Each side of a mobile robot rests on a lever that carries a drive wheel and a caster. The part wanted here holds that lever's pivot on the chassis and also supports a frame post.

- Datum: the pivot axis, which is level and runs across the robot.
- Chassis: flat 4 mm steel sheet, its top 50 mm below the axis. Holes may be placed freely.
- Post: 30 × 60 profile, long side fore and aft, its foot 22 mm above the axis and its centre 35 mm ahead. It has two M8 threads, 15 mm either side of that centre.
- Pivot: a 16 mm steel pin in two flanged bronze bushes, 20 mm outside and 16 mm long with the 2 mm flange. The lever's middle is 27.5 mm outboard of the part's middle, and the floor's push on its two wheels acts about 48 mm outboard.
- The lever swings 3.5° each way under 700 N, and must stay square to the robot within 0.2°.
- Two per robot, 400 a year.

One block can take both jobs, because the post's foot lies just ahead of and above the pivot. I mill it from 6061-T6, 89 long, 72 high and 36 thick, so that the bore is square to its faces.

The thickness sets the bushes' centres about 24 mm apart. The outboard bush then carries 700 × (48 + 12) / 24 = 1,750 N, or 1,750 / (16 × 16) = 6.8 MPa, which is light for a slow swing.

Two 9 mm holes run right through, so long M8 screws from under the chassis clamp sheet, block and post together. The nearer one leaves 5.5 mm of metal beside the bush. Two M6 threads under the pivot hold the block before the post is on.

Screws alone would let it turn. Two 6 mm dowels, 49 mm apart, set it square: 0.1 mm of play in the sheet's holes is 0.12°, which leaves 0.08° for the pin's play in its bushes. The free upper corner is rounded to 22 mm about the pivot.

CAD program (CadQuery, mm):

```python
"""Pivot block."""

import cadquery as cq

CLEAR = {3: 3.4, 4: 4.5, 5: 5.5, 6: 6.6, 8: 9}
PITCH = {3: 0.5, 4: 0.7, 5: 0.8, 6: 1, 8: 1.25}
PAN_T = 4
PAN_Z = 36
FLOOR_Z = PAN_Z + PAN_T
CASTER_H = 100
SHELF_Z = CASTER_H + PAN_T
PROFILE_W = 30
PORTS = (-PROFILE_W / 2, PROFILE_W / 2)
FRONT_POST_Y = -115
PAD_T = 8
POST_Z = SHELF_Z + PAD_T
PIVOT_Y = -150
PIVOT_Z = 90
BUSH_D = 20
BLOCK_T, BLOCK_FROM, BLOCK_TO, BLOCK_R = 36, -22, 67, 22  # thickness along z; back and front ends along x, from the pivot; upper corner's radius
BLOCK_HOLES, BLOCK_THREAD = [(-10, 0), (10, 0)], 14
BLOCK_DOWELS, DOWEL, DOWEL_GRIP = [(0, 35), (0, -14)], (6, 16), 0.03


def lathe(profile, point):
    """Revolves a profile of (radius, height) corners about the y direction at a point of the sole."""
    origin = BLOCK_SOLE.toWorldCoords(point).toTuple()
    return cq.Workplane("XY", origin=origin).polyline(profile).close().revolve(360, (0, 0), (0, 1))


def tap(size, point, depth):
    """A blind thread, with its tapping hole three pitches deeper."""
    core, deep = (size - PITCH[size]) / 2, depth + 3 * PITCH[size]
    return lathe([(0, 0), (size / 2, 0), (size / 2, depth), (core, depth), (core, deep), (0, deep + 0.36 * core)], point)


def dowel_hole(d, point, depth):
    """A blind reamed hole that ends in the drill's point."""
    return lathe([(0, 0), (d / 2, 0), (d / 2, depth), (0, depth + 0.3 * d)], point)


# The pivot is at the origin, the foot on -y; a post stands on its flat top.
foot, top = FLOOR_Z - PIVOT_Z, POST_Z - PIVOT_Z

BLOCK_SOLE = cq.Plane(origin=(0, foot, BLOCK_T / 2), xDir=(0, 0, -1), normal=(0, -1, 0))
BLOCK_PORTS, DOWEL_DEPTH = [(0, FRONT_POST_Y + port - PIVOT_Y) for port in PORTS], DOWEL[1] - PAN_T + 2

block = (
    cq.Workplane("XY")
    .moveTo(BLOCK_FROM, foot)
    .lineTo(BLOCK_TO, foot)
    .lineTo(BLOCK_TO, top)
    .lineTo(BLOCK_FROM, top)
    .close()
    .extrude(BLOCK_T)
    .edges("|Z and <X and >Y")
    .fillet(BLOCK_R)
)

# The pivot's bore, with a 0.5 mm chamfer at each mouth
bore = cq.Workplane("XY").circle(BUSH_D / 2).extrude(BLOCK_T)
block = block.cut(bore).edges("%CIRCLE").edges(cq.selectors.RadiusNthSelector(0)).chamfer(0.5)

for point in BLOCK_HOLES:
    block = block.cut(tap(6, point, BLOCK_THREAD))
for point in BLOCK_DOWELS:
    block = block.cut(dowel_hole(DOWEL[0] - DOWEL_GRIP, point, DOWEL_DEPTH))

ports = cq.Workplane(BLOCK_SOLE).pushPoints(BLOCK_PORTS).circle(CLEAR[8] / 2).extrude(foot - top)
block = block.cut(ports)

result = block
```
